Where a telescopic pole's 11.9 mm ground titanium tube leaves the next larger tube, it needs a guide that also keeps it from shooting out under its spring. Taking the larger tube's end as zero, that tube is 15.9 mm outside with a 14 mm bore, and the sliding tube's piston, 13.92 mm across, must be stopped with its front face 13 mm inside, because a lock then has to find its groove. The stage arrives at roughly 1 m/s, runs dry and indoors, and is built from the inside outward; 24 guides are needed a year.

The piece is both a bearing and an end stop, so I turn it from phosphor bronze, a good bearing metal that also stands the knocks. Bare titanium tends to gall when it slides dry, even on bronze, so the sliding tube needs a dry PTFE film, wiped on once the adhesive has set.

The bore is 12 mm, giving the tube 0.1 mm play. Outside, it is 13.95 mm, an easy fit for adhesive in the 14 mm tube. Bonding needs no screws through a 1 mm wall, and the bush can go in last, after the piston.

A flange 16 mm across and 1 mm thick sits on the tube's end and fixes the depth. From there the body runs 13 mm inward, and its rear face is the piston's stop. The depth of that stop therefore depends on one turned length. Bore and seat are cut in one chucking, so they are concentric, and the mouth edge is chamfered.

The part in CadQuery (millimetres):

```python
"""Middle mouth. z = 0 is the flange's outer face, and z points out of the tube, whose end lies at z = -1."""

import cadquery as cq

EDGE = 0.3
BOND = 0.05  # play of a bonded seat
MIDDLE_D = 16
INNER_D = 12
POLE_WALL = 1
MOUTH_H, MOUTH_FLANGE = 14, 1


def mouth(d, runner):
    """Bush in the mouth of a tube; its rear end is the pull-out stop."""
    seat, bore = d / 2 - POLE_WALL - BOND / 2, runner / 2
    flange = cq.Workplane("XY").circle(d / 2).circle(bore).extrude(-MOUTH_FLANGE)
    return (
        cq.Workplane("XY")
        .circle(seat)
        .circle(bore)
        .extrude(-MOUTH_H)
        .union(flange)
        .faces(">Z")
        .edges()
        .chamfer(EDGE)
        .faces("<Z")
        .edges(cq.selectors.RadiusNthSelector(-1))
        .chamfer(0.2)
    )


result = mouth(MIDDLE_D, INNER_D)
```
